Rain and pesticide drift must not creep under the front canopy of a spraying drone, where the flight electronics sit. Design the seal between canopy and deck.

With x from the centre line and y forward from the tank's axis, the outside of the canopy's rim runs through (±134, 168), (±129, 224) and (±53, 317). Within x = ±70 its back edge steps out to y = 166.5, and within ±40 its nose to 319. The rim is 2.5 mm wide. The flat deck below ends at y = 166 behind and 319 at the nose.

Stops at the canopy's screws hold the gap at 1 mm. They are 12 mm across, at (±104, 196) and (±42, 290), and must land on bare deck.

The canopy is taken off for service, and the seal should stay on the deck. 2,000 a year.

A flat gap and a closed outline suit a ring die-cut from self-adhesive closed-cell foam sheet. The adhesive side goes on the deck, so the seal stays put when the canopy lifts.

The sheet is 1.5 mm thick. In the 1 mm gap it is squeezed by a third. That is enough for closed-cell foam; open-cell foam would still soak up rain and let it through.

The band is 6 mm wide against a 2.5 mm rim, so a slightly misplaced gasket still seals. Its outer edge stays just within the deck at back and nose.

The nearest screw stop is centred about 25 mm inside the outer edge, so all four land on bare deck.

The model, in FreeCAD:

```python
"""Canopy gasket. The origin lies on the deck, on the centre line, 230 mm forward of the tank's axis."""

import FreeCAD as App
import Part
from FreeCAD import Vector

SEAL_WIDTH = 6
SEAL_THICK = 1.5


def both_sides(half):
    """A counter-clockwise outline from its right half."""
    return [*half, *((-x, y) for x, y in reversed(half))]


def inset(points, by):
    """A counter-clockwise outline with each side moved inward."""
    moved = []
    for a, b, c in zip([points[-1], *points], points, [*points[1:], points[0]]):
        m, n = (Vector(p.y - q.y, q.x - p.x, 0).normalize() for p, q in ((a, b), (b, c)))
        moved.append(b + (m + n) * (by / (1 + m.dot(n))))
    return moved


def slab(points, thick, radius):
    """A polygonal plate with rounded corners."""
    face = Part.Face(Part.makePolygon([*points, points[0]]))
    plate = face.extrude(Vector(0, 0, thick))
    corners = [e for e in plate.Edges if abs(e.CenterOfMass.z - thick / 2) < 0.01]
    return plate.makeFillet(radius, corners)


GASKET_Y = 230
outline = [Vector(x, y - GASKET_Y, 0) for x, y in both_sides([(134, 166.5), (129, 224), (51.5, 318.8)])]
radius = 3

gasket = slab(outline, SEAL_THICK, radius).cut(slab(inset(outline, SEAL_WIDTH), SEAL_THICK, radius))

result = gasket
Part.show(result)
```
